A steering rack moves each front wheel of a small robot through two ball joints. We need the link between them, two per robot, 100 a year.

The ball centres are 125 mm apart when the wheels are straight. Each joint has a socket with an M10 x 1.5 internal thread, 20 mm deep, whose open end lies 36 mm from its ball's centre. A 5 mm jam nut locks each one. The fitter must be able to change the length by 3 mm either way with the joints in place; the inner joint is free to spin about the link's axis.

The link pushes and pulls with up to 1.9 kN. It hangs behind the wheel in spray, mud and grit, without a cover.

The gap between the sockets is 125 - 72 = 53 mm. A rod of 84 mm therefore engages 15.5 mm in each. The threads are 25 mm long, which leaves room for the jam nut and for 3 mm of adjustment.

Because the inner joint spins, both threads can be ordinary right-hand ones: the fitter turns the rod and it screws into or out of the outer socket. A 5 mm cross hole in the 13 mm middle takes a tommy bar for this.

Stainless 303 turns well and needs no coating that the jam nuts could scrape off. The weakest section is the 7.7 mm relief behind each thread: 1,900 N / 46.6 mm² = 41 MPa.

The part in OpenSCAD (millimetres):

```openscad
// Tie rod.

$fn = 96;

ROD_L = 84;
ROD_D = 13;
ROD_THREAD = 25;
ROD_RELIEF = [7.7, 4];
TOMMY_D = 5;

eps = 0.1;

function across_y(corners) = concat(
    corners,
    [for (k = [len(corners) - 1 : -1 : 0]) [corners[k][0], -corners[k][1]]]
);

// A solid of revolution about Z from corners [radius, z].
module turned(profile) {
    rotate_extrude()
        polygon(profile);
}

end = ROD_L / 2;
neck = ROD_L / 2 - ROD_THREAD;
half = [
    [4, end],
    [5, end - 1],
    [5, neck],
    [ROD_RELIEF[0] / 2, neck],
    [ROD_RELIEF[0] / 2, neck - ROD_RELIEF[1]],
    [ROD_D / 2, neck - ROD_RELIEF[1]]
];

difference() {
    turned(across_y(concat([[0, end]], half)));

    // to set the toe: the inner joint turns with the rod
    rotate([90, 0, 0])
        cylinder(h = ROD_D + 2 * eps, d = TOMMY_D, center = true);
}
```
